- Purpose: anchors a robot's cable harness where it leaves the turret, so that the twist of the base joint stays behind this point.
- Datum: on the turret's milled cheek; z out of the cheek, x toward the harness; mm.
- Fixing: M4 threads at x = -10, y = ±14.
- Harness: eight lines of up to 6.5 mm, in two rows of four, 26.4 wide, and beside them a 3 mm earth wire, which reaches out to y = -15.7. It comes straight out along z, and its near side lies at x = 4.
- It is held by a nylon tie 4.8 wide, centred at z = 13.5, which must not slide along.
- Load: light pull and twist, repeated at every turn of the base through ±170°.
- Cables touch the part, so no edge may cut them.
- One per robot, 400 a year.

The harness leaves at right angles to the face that the screws need, so the part is an angle: 2 mm sheet, laser cut and bent once. S235 takes an inside radius of 2 mm, one thickness, and that puts the leg's outer face at x = 4, where the harness lies.

The foot is 36 mm wide, with two 4.5 mm holes. The leg is as wide and stands 22 mm high, so it backs the whole 26.4 mm row and the earth wire beside it. A notch in each edge, 5.5 mm long and 2 deep, takes the tie and leaves a 32 mm waist. The earth wire ends 0.3 mm inside that, so the tie does not pinch the outer lines against an edge.

The notches hold the tie at z = 13.5. It is 4.8 mm wide, and in a notch of 9 mm it could slide 2.1 mm each way; 5.5 mm leaves it 0.35 mm. Their inner corners have a radius of 0.3 mm, which leaves the tie 4.9 mm of flat floor; a radius of 1 mm would leave only 3.5 mm.

The free corners are rounded. Tumbling takes off the laser's burr, and zinc keeps rust off.

The part in CadQuery (millimetres):

```python
"""Turret harness bracket."""

import cadquery as cq

CLEAR = {2: 2.4, 2.5: 2.9, 3: 3.4, 4: 4.5, 5: 5.5, 12: 13.5}
SHEET = 2  # thickness, and inside radius of the bend
FOOT_HOLES = [(-10, -14), (-10, 14)]

TIE_WAIST, TIE_SPOT = {"turret": 32, "arm": 20}, {"turret": 9.5, "arm": 14}  # inside the tie; its place on the tongue

half = TIE_WAIST["turret"] / 2 + 2
bend = 2 * SHEET  # outside radius
top = bend + TIE_SPOT["turret"] + 8.5

# The bent sheet, seen from the side
bracket = (
    cq.Workplane("XZ")
    .moveTo(-16, 0)
    .lineTo(0, 0)
    .tangentArcPoint((bend, bend), relative=False)
    .lineTo(bend, top)
    .lineTo(bend - SHEET, top)
    .lineTo(bend - SHEET, bend)
    .tangentArcPoint((0, SHEET), relative=False)
    .lineTo(-16, SHEET)
    .close()
    .extrude(half, both=True)
)

# Rounded corners of the foot and of the tongue
bracket = bracket.edges("|Z and <X").fillet(4)
bracket = bracket.edges("|X and >Z").fillet(1.5)

foot_holes = cq.Workplane("XY").pushPoints(FOOT_HOLES).circle(CLEAR[4] / 2).extrude(SHEET)

# A notch on each side for the tie
notches = (
    cq.Workplane("YZ")
    .pushPoints([(side * (TIE_WAIST["turret"] / 2 + 10), bend + TIE_SPOT["turret"]) for side in (-1, 1)])
    .rect(20, 5.5)  # little longer than the tie's 4.8, so that it cannot slide
    .extrude(bend + 1)
    .edges("|X")
    .fillet(0.3)
)

result = bracket.cut(foot_holes).cut(notches)
```
